Two identical supports hold the ends of a horizontal 6 mm shaft on which a robot's upper body nods, so 40,000 are needed a year.

Take the deck's top as zero height, and the bearing's inner face as x = 0 with x outward. The bearing is 6 x 13 x 5 mm, its axis 11.8 mm up, and it is pressed in from the inner side. A hub on the nodding part ends 0.1 mm inside x = 0. An 8 mm spacer ring on the shaft turns against the bearing's inner ring from outside.

The deck is 2.2 mm thick. At x = 2.5 mm it has a 3 mm hole at y = 7, a slot 3 x 3.8 mm (long along y) at y = -7 (the two are swapped at the other support), and pilots for 2.9 mm screws at y = ±15.

When the drive's clutch slips, one support sees about 110 N up or down, 40 N along y and, from the drive's worm, 30 N outward along x. The air is dry and indoor.

The load reverses, so the support must resist being pulled off the deck as well as pressed onto it. Two screws 30 mm apart share the 110 N lift, 55 N each, through a foot 39 x 8 mm and 2.2 mm thick. The side loads act 11.8 mm up and tip the foot: the 40 N adds 40 x 11.8 / 30 = 16 N to one screw, and the 30 N, over the foot's outer edge 4 mm from the screws, adds 30 x 11.8 / 4 / 2 = 44 N to each. So one screw holds up to 115 N. Beside the web, 4.3 mm from the screw, that bends the foot with 115 x 4.3 / (8 x 2.2² / 6) = 77 MPa, and PA6-GF30 stands about 100 MPa when moist.

PA6-GF30, injection moulded along the bearing's axis, gives a round seat in one piece of steel. A slide forms the sole with its dowels and screw holes.

The seat is 13 mm across with six ribs standing 0.1 mm proud. A 1.5 mm lip stops the outer ring; its 10.6 mm opening clears the turning spacer. A 2 mm web widens from the seat to 22 mm at the foot and takes the 40 N, with a short rib under the seat behind it.

Two moulded dowels of about 2.85 mm set the position, so the screws only clamp. Chamfered tips help them find hole and slot.

The part in CadQuery (millimetres):

```python
"""Shaft support. Its origin is the middle of the bearing's inner face; +x points outward."""

import math
import cadquery as cq

bow_z = 67  # height of the shaft's axis above the table that the robot stands on
wall = 2.2
draft = 0.6
clear_d = 3.3
crush_rib_r = 0.45  # a seat has its bearing's size, and ribs that still grip when it is moulded at its loosest
deck_z = 53
bow_bearing = (6, 13, 5)
support_lip, support_screw, support_peg = 1.5, (2.5, 15), (2.5, 7)
dowel_d = 3
dowel_play = 0.15
crush = 0.1  # how far a rib stands out of the seat

slope = math.tan(math.radians(draft))
deck_top_z = deck_z + wall

seat, depth, sole = bow_bearing[1] / 2, bow_bearing[2], deck_top_z - bow_z  # outside of a 686 bearing
back = depth + support_lip

# Bearing seat, as a half section of (x, r) points turned about the shaft's axis
housing = (
    cq.Workplane("XY")
    .polyline([
        (0, seat + 0.4), (0, seat + 2.4), (back, seat + 2.5), (back, seat - 1.2),
        (depth, seat - 1.2), (depth, seat), (0.4, seat),
    ])
    .close()
    .revolve(360, (0, 0), (1, 0))
)

# Round ribs along the seat, each with a lead-in at its tip
rib = (
    cq.Workplane("XZ")
    .polyline([(0, 0), (crush_rib_r - 0.2, 0), (crush_rib_r, 1), (crush_rib_r, depth - 0.5), (0, depth - 0.5)])
    .close()
    .revolve(360, (0, 0), (0, 1))
    .val()
)
ribs = (
    cq.Workplane("YZ", origin=(0.5, 0, 0))
    .polarArray(seat - crush + crush_rib_r, 30, 360, 6)
    .eachpoint(lambda loc: rib.moved(loc), True)
)

# Upright plate around the seat
plate = (
    cq.Workplane("YZ", origin=(back - 2, 0, 0))
    .polyline([(-11, sole + 1), (11, sole + 1), (7.5, 2), (-7.5, 2)])
    .close()
    .extrude(2)
    .cut(cq.Workplane("YZ", origin=(back - 2, 0, 0)).circle(seat + 1).extrude(2))
)

# Foot with its screw holes
foot = (
    cq.Workplane("XY", origin=(0, 0, sole))
    .moveTo(back / 2 - 0.75, 0)
    .rect(back + 1.5, 39)
    .pushPoints([(support_screw[0], y) for y in (-support_screw[1], support_screw[1])])
    .circle(clear_d / 2)
    .extrude(2.2)
)

# Web between the foot and the seat
web = (
    cq.Workplane("YZ", origin=(0.5, 0, 0))
    .polyline([(-1, sole + 2), (1, sole + 2), (1, -seat - 1), (-1, -seat - 1)])
    .close()
    .extrude(back - 1.5)
)

# Drafted peg with a chamfer at its tip
peg_r = dowel_d / 2 - dowel_play / 2 - wall * slope
peg_tip, lead = sole - wall - 0.5, 0.5
peg = (
    cq.Workplane("XZ")
    .polyline([
        (0, sole), (peg_r + wall * slope, sole), (peg_r, peg_tip + lead),
        (peg_r - lead, peg_tip), (0, peg_tip),
    ])
    .close()
    .revolve(360, (0, 0), (0, 1))
)

result = (
    housing
    .union(ribs)
    .union(plate)
    .union(foot)
    .union(web)
    .union(peg.translate((support_peg[0], -support_peg[1], 0)))
    .union(peg.translate((support_peg[0], support_peg[1], 0)))
)
```
